- A trailing arm that joins a robot's hull to a two-wheel bogie and is held down by a damper. 120 a year.
- Datum: pivot centre, with y rearward and z up.
- At (0, 0): a pivot sleeve, 46 mm outside. At (131, -64): the bogie's pin, with a 40 mm root. At (120, -24): the damper's stud, with a 20 mm spigot.
- Across the vehicle there are 23 mm between the hull's wall and the bogie's beam. The damper's line is 51 mm from the wall, the wheels' middle 105 mm.
- In a hard landing the damper pushes down with 9 kN and the bogie up with 8.2 kN.
- After 9 degrees of lift the upper edge must land flat on a 30 mm long stop. Its face lies 34 mm from the pivot's centre, slopes 8.4 degrees down to the rear, and is centred 107 mm along.
- Mud, water and grit.

Damper and bogie pin stand almost above each other, so the arm is hardly bent in its own plane. What loads it is twist, because both forces act outboard of it: 8,200 × 92 − 9,000 × 38 = 412 N m. In a plate 12 mm thick and about 75 mm deep that gives 3 × 412,000 / (75 × 144) = 114 MPa of shear, which S355 bears.

One laser-cut plate does the job, with 7 mm free on the hull's side and 4 mm on the beam's.

The outline is a band drawn tight round three discs of 34, 31 and 21 mm radius. That leaves 10.9 mm of metal round every hole, and 11.3 mm between pin and stud. The 34 mm disc also puts the straight upper edge where it lies flat on the stop. Holes are 0.2 mm over size, so sleeve, pin and stud slip in for welding.

The model, in build123d:

```python
"""Bogie arm, drawn flat from the pivot's centre: x is the brief's y (rearward), y its z (up), and z runs through the plate.
The places listed below are (y, z) on the robot; swing_arm takes the pivot's off them."""

import math
from build123d import *

LUG_TOP = 24
WHEEL_D = 106
WHEEL_Z = LUG_TOP + WHEEL_D / 2
ROAD_WHEELS = [(-416, 122), *((y, WHEEL_Z) for y in (-307, -174, -28, 110, 303))]
ARM_THICK = 12
SLEEVE_D = 46
BOGIE_PIN = (-101, 110)
EAR_Z = 150
BOGIE_ROOT = 40
ARM_ROOT_R = 34
EAR_R = 21
ARMS = [  # piece, pivot, far end, y of the damper, its sag under the robot's weight, the degrees that the arm rises to its bump stop, and its spring
    ("Front arm", ROAD_WHEELS[0], ROAD_WHEELS[1], -330, 6, 15, "Damper spring"),  # 30 of lift at the wheel
    ("Bogie arm", (-232, 174), BOGIE_PIN, -112, 6, 9, "Damper spring"),  # 21 at the pin, and up to 36 at a wheel
    ("Rear arm", (-36, 179), ROAD_WHEELS[4], 59, 6, 13, "Damper spring"),  # 35 at the wheel
    ("Rear arm", (157, 179), ROAD_WHEELS[5], 252, 4, 13, "Recoil spring"),
]
STUD_SPIGOT = 20


def polar(radius, angle, centre=(0, 0)):
    return centre[0] + radius * math.cos(math.radians(angle)), centre[1] + radius * math.sin(math.radians(angle))


def wraps(discs):
    """For a band drawn anticlockwise round discs (x, y, r): the angles at which it meets and leaves each."""
    leave = [math.degrees(math.atan2(b[1] - a[1], b[0] - a[0]) - math.acos((a[2] - b[2]) / math.dist(a[:2], b[:2])))
             for a, b in zip(discs, discs[1:] + discs[:1])]
    return [(a, a + (b - a) % 360) for a, b in zip(leave[-1:] + leave, leave)]


def band(discs, grown=0):
    """The outline of that band."""
    ends = [[polar(r + grown, a, (x, y)) for a in (meet, (meet + leave) / 2, leave)] for (x, y, r), (meet, leave) in zip(discs, wraps(discs))]
    with BuildSketch() as sketch:
        with BuildLine():
            for arc, following in zip(ends, ends[1:] + ends[:1]):
                ThreePointArc(*arc)
                Line(arc[2], following[0])
        make_face()
    return sketch.sketch


def less(a, b):
    return a[0] - b[0], a[1] - b[1]


def swing_arm(pivot, end, damper_y, end_r=22, end_hole=20):
    end, ear = less(end, pivot), less((damper_y, EAR_Z), pivot)
    with BuildPart() as arm:
        extrude(band([(0, 0, ARM_ROOT_R), (*end, end_r), (*ear, EAR_R)]), ARM_THICK)
        for at, d in (((0, 0), SLEEVE_D), (end, end_hole), (ear, STUD_SPIGOT)):
            with Locations(at):
                Hole((d + 0.2) / 2)
    return arm.part


result = swing_arm(*ARMS[1][1:4], BOGIE_ROOT / 2 + 11, BOGIE_ROOT)
```
